- The fixed axle on which an android's eye frame and four eyelids pivot.
- Datum: the middle of the axle; both halves are alike.
- It is held in the bore of a nylon post that reaches 3 mm to each side. Glue is ruled out, as running bores lie next to it.
- On each side, from 3.15 to 16.25 mm, sit a frame hub, two lid hubs and a wave washer that pushes outward. The lid hubs are 7 mm outside. Something must keep this stack on, and come off again for service.
- The eyeballs' surfaces cross the axis at 19 mm.
- Load: each lid's rod acts 13.8 mm from the middle with up to 18 N, and two lids may pull the same way.
- Lids blink all day, dry. Six a year.

With both lids of one eye stalled the same way, the axle bends at the post's face by 2 × 18 × 10.8 = 390 N mm. In a 3 mm shaft that is about 150 MPa, which stainless bar carries. A 2 mm shaft would see about 500 MPa and bend. Much more than 3 mm would leave the 7 mm hubs thin.

I take bright 303 bar, whose surface is ready to run in nylon and resin, and only face, chamfer and groove it. A plain middle presses into the post without glue.

Each end has a groove 2.3 mm in diameter and 0.7 mm wide for a 0.6 mm snap clip. It begins 0.1 mm inside the end of the stack, so the clip always seats. Beyond it 1.1 mm of shaft remains as a shoulder. That makes 35.9 mm overall and ends 1 mm short of each eyeball. The 0.3 mm chamfers lead the hubs on.

The part in build123d (millimetres):

```python
"""Eye shaft."""

import math
from functools import cache
from itertools import accumulate
from build123d import *

EYE_SHAFT_D = 3
CLIP_GROOVE = 2.3
CLIP_T = 0.6
POST_HALF = 3
POST_PLAY = 0.15
HUB_W = (3, 4.8, 4.8, 0.5)  # frame, lower lid, upper lid, and the wave washer that keeps the three face to face
HUB_Y = list(accumulate(HUB_W, initial=POST_HALF + POST_PLAY))  # where each begins, and then the clip
sin = lambda angle: math.sin(math.radians(angle))
cos = lambda angle: math.cos(math.radians(angle))


def outline(corners):
    """A face through corners (u, v), or (u, v, radius) where one is rounded."""
    points, bends = [Vector(*c[:2]) for c in corners], []
    for k, (p, corner) in enumerate(zip(points, corners)):
        a, b = (points[k - 1] - p).normalized(), (points[(k + 1) % len(points)] - p).normalized()
        half, r = a.get_angle(b) / 2, corner[2] if len(corner) > 2 else 0
        bends += [(p + a * r * cos(half) / sin(half), p + (a + b).normalized() * (r / sin(half) - r), p + b * r * cos(half) / sin(half)) if r else (p,)]
    edges = []
    for before, here in zip(bends[-1:] + bends, bends):
        edges += [Edge.make_line(before[-1], here[0])] if (before[-1] - here[0]).length > 1e-6 else []
        edges += [Edge.make_three_point_arc(*here)] if len(here) > 1 else []
    return Face(Wire(edges))


def turned(profile):
    """A solid turned about Z from its profile of (radius, z)."""
    return Solid.revolve(Plane.XZ * outline(profile), 360, Axis.Z)


def piece(builder):
    """The finished piece; chips that its cuts have freed are dropped."""
    return Part([max(builder.part.solids(), key=lambda s: s.bounding_box(optimal=False).diagonal)])


EYE_SHAFT_HALF, EYE_SHAFT_GROOVE = HUB_Y[-1] + CLIP_T + 1.1, (HUB_Y[-1] - 0.1, HUB_Y[-1] + CLIP_T)


@cache
def make_eye_shaft():
    r, g, (a, b), end = EYE_SHAFT_D / 2, CLIP_GROOVE / 2, EYE_SHAFT_GROOVE, EYE_SHAFT_HALF
    half = [(r, a), (g, a), (g, b), (r, b), (r, end - 0.3), (r - 0.3, end), (0, end)]
    with BuildPart() as p:
        add(turned([(u, -v) for u, v in half[::-1]] + half))
    return piece(p)


result = make_eye_shaft()
```
